The last axis of a robot arm turns the tool flange. This part holds its main bearing and ties the gear's fixed ring to the wrist. The datum is a shoulder in the wrist; positive is toward the tool.
- Wrist: 72 mm bore ahead of the shoulder, 60 mm behind it; six M3 threads on a 66 mm circle and a 3 mm dowel hole midway between two of them
- Crossed roller bearing 30 x 55 x 10, from −5 to +5; a clamp ring presses on it from +5
- Oil seal 40 x 47 x 4, from −9.7 to −5.7
- Gear ring's face at −18.5: 60 mm outside, twelve M3 screws and two opposite 3 mm pins on a 54 mm circle; oil-tight
- A flexible gear cup, 43 mm across, turns inside
- Peak loads: 23 N·m about the axis, 39 N·m tilting
- 400 a year

Bearing, seal and gear share one axis, so their seats are turned in one piece of 7075, which is light at the arm's end.

The body is 59.97 mm across and slides into the wrist. A 71.9 mm collar stops on the shoulder. The collar ends 0.3 mm below the bearing's face, so the clamp ring's screws, which pass through it, press the bearing home first and the collar with it. Behind the bearing a shoulder 4 mm wide remains round the 47 mm seal seat.

Torque enters by screws and pins on the 54 mm circle and leaves at the collar. If friction failed, the 3 mm dowel there would carry 23 / 0.033 = 700 N, or 99 MPa in shear, which a hardened pin bears.

The 45 mm bore clears the cup by 1 mm. A 0.75 mm rebate at the gear end takes an O-ring.

The part in CadQuery (millimetres):

```python
"""Twist front case, drawn about z, which points toward the tool. The wrist's shoulder, the datum, lies at z = 69."""

import cadquery as cq

LEAD = 0.5
EDGE = 0.3
SLIP = 0.03
TIGHT = 0.01
FLOAT = 0.3
PITCH = {2: 0.4, 2.5: 0.45, 3: 0.5, 4: 0.7, 5: 0.8, 6: 1, 8: 1.25, 9.73: 0.907, 10: 1.5, 16: 1.5, 20: 1.5, 55: 0.75}
CLEAR = {2: 2.4, 3: 3.4, 4: 4.5, 5: 5.5, 6: 6.6, 8: 9, 10: 11}
CUP_17_OD = 60
CUP_17_PCD = 54
CUP_17_SCREWS = 12
CUP_17_SCREW = 3
CUP_17_TEETH_D = 43.18
SQUEEZE = 0.75
TWIST_SPLINE_X = 50.5
TWIST_ROLLER_X = 64
TWIST_COLLAR_X = 69
TWIST_ROLLER_OD = 55
TWIST_ROLLER_WIDTH = 10
TWIST_LIP_OD = 47
TWIST_LIP_WIDTH = 4
TWIST_O_RING = (46, 1)
TWIST_RING_D = 72
TWIST_RING_PCD = 66
TWIST_RING_SCREWS = 6
TWIST_PIN_SUNK = 4


def drill(pcd, count, z, d, depth, start=0):
    """A circle of round cutters that rise from z."""
    return cq.Workplane("XY", origin=(0, 0, z)).polarArray(pcd / 2, start, 360, count).circle(d / 2).extrude(depth)


def ring_room(ring):
    """Diameter and depth of the rebate for an O-ring that is squeezed between two flat faces."""
    return ring[0] + 2 * ring[1] + 0.2, SQUEEZE * ring[1]


TWIST_RING_X = TWIST_ROLLER_X + TWIST_ROLLER_WIDTH
TWIST_LIP_X = TWIST_ROLLER_X - 0.7
TWIST_COLLAR_TOP = TWIST_RING_X - FLOAT


def make_twist_front_case():
    """The clamp ring's screws press the roller bearing into it, and its collar on the wrist's shoulder, where a dowel clocks it."""
    rebate_d, deep = ring_room(TWIST_O_RING)
    rebate, inside = rebate_d / 2, round(CUP_17_TEETH_D + 2) / 2
    od, collar = (CUP_17_OD - SLIP) / 2, (TWIST_RING_D - 0.1) / 2
    roller, lip = TWIST_ROLLER_OD / 2, TWIST_LIP_OD / 2
    lip_seat = TWIST_LIP_X - TWIST_LIP_WIDTH
    thick = TWIST_COLLAR_TOP - TWIST_COLLAR_X

    case = (
        cq.Workplane("XZ")
        .polyline([
            (rebate, TWIST_SPLINE_X),
            (od - EDGE, TWIST_SPLINE_X),
            (od, TWIST_SPLINE_X + EDGE),
            (od, TWIST_COLLAR_X),
            (collar - EDGE, TWIST_COLLAR_X),
            (collar, TWIST_COLLAR_X + EDGE),
            (collar, TWIST_COLLAR_TOP - EDGE),
            (collar - EDGE, TWIST_COLLAR_TOP),
            (roller + LEAD, TWIST_COLLAR_TOP),
            (roller, TWIST_COLLAR_TOP - LEAD),
            (roller, TWIST_ROLLER_X),
            (lip + EDGE, TWIST_ROLLER_X),
            (lip, TWIST_ROLLER_X - EDGE),
            (lip, lip_seat),
            (inside, lip_seat),
            (inside, TWIST_SPLINE_X + deep),
            (rebate, TWIST_SPLINE_X + deep),
        ])
        .close()
        .revolve(360, (0, 0, 0), (0, 1, 0))
    )

    # A blind thread for a screw that goes in by reach: tapped two pitches deeper, drilled two more.
    d, reach = CUP_17_SCREW, 4
    thread, core = reach + 2 * PITCH[d], round(d - PITCH[d], 1)
    phase = 180 / CUP_17_SCREWS
    case = case.cut(drill(CUP_17_PCD, CUP_17_SCREWS, TWIST_SPLINE_X, d, thread, phase))
    case = case.cut(drill(CUP_17_PCD, CUP_17_SCREWS, TWIST_SPLINE_X, core, thread + 2 * PITCH[d], phase))

    # A blind reamed hole, drilled 1.5 deeper.
    pin = CUP_17_SCREW - TIGHT
    case = case.cut(drill(CUP_17_PCD, 2, TWIST_SPLINE_X, pin, TWIST_PIN_SUNK))
    case = case.cut(drill(CUP_17_PCD, 2, TWIST_SPLINE_X, round(pin - 0.2, 1), TWIST_PIN_SUNK + 1.5))

    case = case.cut(drill(TWIST_RING_PCD, TWIST_RING_SCREWS, TWIST_COLLAR_X, CLEAR[3], thick))
    return case.cut(drill(TWIST_RING_PCD, 1, TWIST_COLLAR_X, 3 - TIGHT, thick, 180 / TWIST_RING_SCREWS))


result = make_twist_front_case()
```
